Each drive wheel of an 80 kg (laden) indoor robot turns on a fixed axle, which we must hold from below. The axle is 16 mm in diameter with two horizontal flats 14 mm apart; its centreline is the datum.

Above it is the wheel carrier's lug, 32 mm along the axle and 52 mm across. The lug ends 0.5 mm above the centreline, and its 16.2 mm wide slot bears on the upper flat. Two M6 threads, 14 mm deep, open downward 14 mm either side of the axle.

The joint must hold 16 N m of motor torque about the axle. It must also take 390 N on the wheel, whose middle is 50 mm outboard of the lug's middle. Stay within 50 mm below the centreline. Fitting is from underneath, and we need 4,000 a year.

The axle must neither turn nor rock, so I clamp it on its flats. The part is a block of 6061-T6, 32 × 52 × 18 mm, milled from flat bar, with a slot 16.2 mm wide and 6.5 mm deep. Its top face ends 0.5 mm below the centreline. A 1 mm gap to the lug therefore remains, and all the screw force goes into the axle.

Each flat is 7.75 mm wide, so 16 N m needs 16 / 0.00775 = 2.1 kN of clamping. The wheel load adds 19.5 N m of rocking. Both screws pull at the middle of the 32 mm length, so the lever is 16 mm, and this needs 19.5 / 0.016 = 1.2 kN. With these 3.3 kN the axle would only just balance on the edges of its flats. To keep the flats pressed all over takes three times as much, about 10 kN. Two M6 screws through 6.6 mm holes give 12 kN at 6 kN each.

At 6 kN a screw, the 11.5 mm left under the slot bends at about 100 MPa, well below the alloy's yield of about 275 MPa.

The part in FreeCAD (millimetres):

```python
"""Axle clamp. Z = 0 is its top face, 0.5 mm below the axle's centreline; the axle lies along X."""

import FreeCAD as App
import Part
from FreeCAD import Vector

CLEAR = {2: 2.4, 3: 3.4, 4: 4.5, 6: 6.6}
AXLE_D = 16
AXLE_FLATS = 14
CARRIER_T = 32
LUG_L = 52
CLAMP_H, CLAMP_GAP, CLAMP_SCREW_Y, AXLE_SLOT = 18, 1, 14, AXLE_D + 0.2

clamp = Part.makeBox(CARRIER_T, LUG_L, CLAMP_H, Vector(-CARRIER_T / 2, -LUG_L / 2, -CLAMP_H))
slot = Part.makeBox(
    CARRIER_T, AXLE_SLOT, AXLE_FLATS,
    Vector(-CARRIER_T / 2, -AXLE_SLOT / 2, CLAMP_GAP / 2 - AXLE_FLATS / 2),
)
holes = [
    Part.makeCylinder(CLEAR[6] / 2, CLAMP_H + 2, Vector(0, y, -CLAMP_H - 1))
    for y in (CLAMP_SCREW_Y, -CLAMP_SCREW_Y)
]

result = clamp.cut([slot] + holes)
Part.show(result)
```
